The body of a small robot gripper that lifts glass with a sticky pad on a sprung stem.

Datum: z = 0 is the mouth of the tool socket, and z runs toward the glass. Behind it the socket is 63 mm across and 11 mm deep, then opens on at 57 mm. Four M4 screws come in radially at z = -6, at 45 degrees. The socket's rim is 71 mm across; stay within that.

The stem is 22 mm across and slides 10 mm in a bush of 22 × 25 × 20 mm. Its head, 39 mm across and 5 mm thick, rests at z = 24 when out. Behind the head an 18 mm tail ends at z = -0.5 when out, and stops against the lid's face at z = -10.5 when pushed in. A 3 mm pin, 24 mm long, at 16 mm radius, passes through the head to stop it turning. Pushed in, the pad's holder comes back to z = 70.

The spring pushes with up to 28 N against a lid at the back, which is removed to fit the stem. The glass weighs 1 kg. Clean indoor use, 250 a year.

Everything but a few holes is round about one axis, so the body is turned from 6061 bar.

A 62.94 mm spigot, 10.5 mm long, enters the socket and stops 0.5 mm short of its floor, so the 71 mm shoulder seats. Its four M4 threads are 8 mm deep and leave 3.5 mm to the chamber.

That chamber, 40 mm across, runs from the back to z = 24. Its end face is the stop for the stem's head, and it carries the pin in a press-fit hole 7 mm deep. Ahead of it a 25 mm bore holds the full 20 mm of bush. The body itself ends at z = 34, and a 30 mm nose carries the bush on to 44, well short of the holder at 70.

Four M3 threads on a 47 mm circle hold the lid, which can be 54 mm across and still pass the 57 mm opening.

The model, in CadQuery:

```python
"""Pad body."""

import cadquery as cq

M3 = 3
M4 = 4
LEAD_IN = 0.6
PRESS = 0.03
SLIP = 0.06

RADIAL_Z = 6
RADIAL_THREAD = 8
COUPLING_D, COUPLING_SPIGOT, COUPLING_T, COUPLING_SCREWS = 71, 63, 11, 4
COUPLING_GAP = 0.5
PUCK_H, PUCK_EDGE, PUCK_GROOVE_Z, PUCK_GROOVE, PUCK_NOSE_D, PUCK_NOSE_Z = 34, 5, 12, 2, 30, 44
CHAMBER_D = 40
CHAMBER_Z = 24
BUSH_D = 25
LID_PCD = 47
KEY_PIN_D = 3
KEY_PIN_X = 16
KEY_PIN_GRIP = 7
SPIGOT_L = COUPLING_T - COUPLING_GAP

spigot_r = (COUPLING_SPIGOT - SLIP) / 2
puck_r = COUPLING_D / 2
groove_r = (COUPLING_D - PUCK_GROOVE) / 2
nose_r = PUCK_NOSE_D / 2

puck = (
    cq.Workplane("XZ")
    .polyline([
        (CHAMBER_D / 2, -SPIGOT_L),
        (spigot_r - LEAD_IN, -SPIGOT_L),
        (spigot_r, -SPIGOT_L + LEAD_IN),
        (spigot_r, 0),
        (puck_r - LEAD_IN, 0),
        (puck_r, LEAD_IN),
        (puck_r, PUCK_GROOVE_Z),
        (groove_r, PUCK_GROOVE_Z),
        (groove_r, PUCK_GROOVE_Z + PUCK_GROOVE),
        (puck_r, PUCK_GROOVE_Z + PUCK_GROOVE),
        (puck_r, PUCK_H - PUCK_EDGE),
        (puck_r - PUCK_EDGE, PUCK_H),
        (nose_r, PUCK_H),
        (nose_r, PUCK_NOSE_Z - 1),
        (nose_r - 1, PUCK_NOSE_Z),
        (BUSH_D / 2, PUCK_NOSE_Z),
        (BUSH_D / 2, CHAMBER_Z),
        (CHAMBER_D / 2, CHAMBER_Z),
    ])
    .close()
    .revolve(360, (0, 0, 0), (0, 1, 0))
)

# The radial screws of the spigot
spigot_hole = (
    cq.Workplane("YZ", origin=(COUPLING_SPIGOT / 2, 0, -RADIAL_Z))
    .circle(M4 / 2)
    .extrude(-RADIAL_THREAD)
)
for k in range(COUPLING_SCREWS):
    angle = (180 + 360 * k) / COUPLING_SCREWS
    puck = puck.cut(spigot_hole.rotate((0, 0, 0), (0, 0, 1), angle))

# The lid's screws
lid_holes = (
    cq.Workplane("XY", origin=(0, 0, -SPIGOT_L))
    .polarArray(LID_PCD / 2, 0, 360, 4)
    .circle(M3 / 2)
    .extrude(2 * M3)
)
puck = puck.cut(lid_holes)

# The key pin, pressed into the roof of the chamber
key_hole = (
    cq.Workplane("XY", origin=(KEY_PIN_X, 0, CHAMBER_Z))
    .circle((KEY_PIN_D - PRESS) / 2)
    .extrude(KEY_PIN_GRIP)
)
puck = puck.cut(key_hole)

result = puck
```
